Each foot of a 650 g toy robot is driven at the heel and needs two free-running rollers under the toe. When the robot turns on the spot, the toes are dragged sideways over hard floors and must slide, not grip.

Both rollers of a foot sit on one 2 mm steel pin, 20 mm apart, and the pin turns in saddles in the sole. It is knurled where the rollers go. Its axis is 3 mm above the sole's underside, and the sole must ride 2.5 mm off the floor. The openings in the sole are 11.4 mm long and 6.5 mm wide.

As the robot waddles, a single roller may briefly carry the whole 6.4 N. Dust and hair are to be expected. 240,000 a year.

Pin height and ride height add up to a radius of 5.5 mm, so the roller is 11 mm across. It is 6 mm wide, which leaves 0.25 mm on each side in its opening.

Acetal slides easily on hard floors and wears slowly, so the toe can skid in a turn. A rubber tread would resist it. The edges have a 0.6 mm radius, because a leaning foot stands on them.

The bore is 0.03 mm under the pin's diameter and presses onto the knurl. Pin and rollers then turn together, and the roller needs no running fit of its own.

A solid roller would sink as it cooled. This one has a hub, a web 1.6 mm thick and a rim of about 1.4 mm, hollowed equally from both sides. It parts along its middle, where the tread is highest by 0.05 mm.

The part in CadQuery (millimetres):

```python
"""Roller."""

import cadquery as cq

PIN = 2
PRESS = 0.03
ROLLER_D = 11
ROLLER_WIDTH = 6


def across(half):
    """An outline that is symmetric about v = 0, from one of its halves."""
    return [*half, *[(p[0], -p[1]) for p in half[::-1] if p[1]]]


bore, rim, half = (PIN - PRESS) / 2, ROLLER_D / 2, ROLLER_WIDTH / 2

result = (
    cq.Workplane("XY")
    .polyline(across([(bore, half), (2.2, half), (2.3, 0.8), (rim - 1.5, 0.8), (rim - 1.4, half), (rim - 0.05, half), (rim, 0)]))
    .close()
    .revolve(360, (0, 0, 0), (0, 1, 0))
    # the two outer corners, just inside the crown of the rim
    .edges(cq.selectors.RadiusNthSelector(-2))
    .fillet(0.6)
)
```
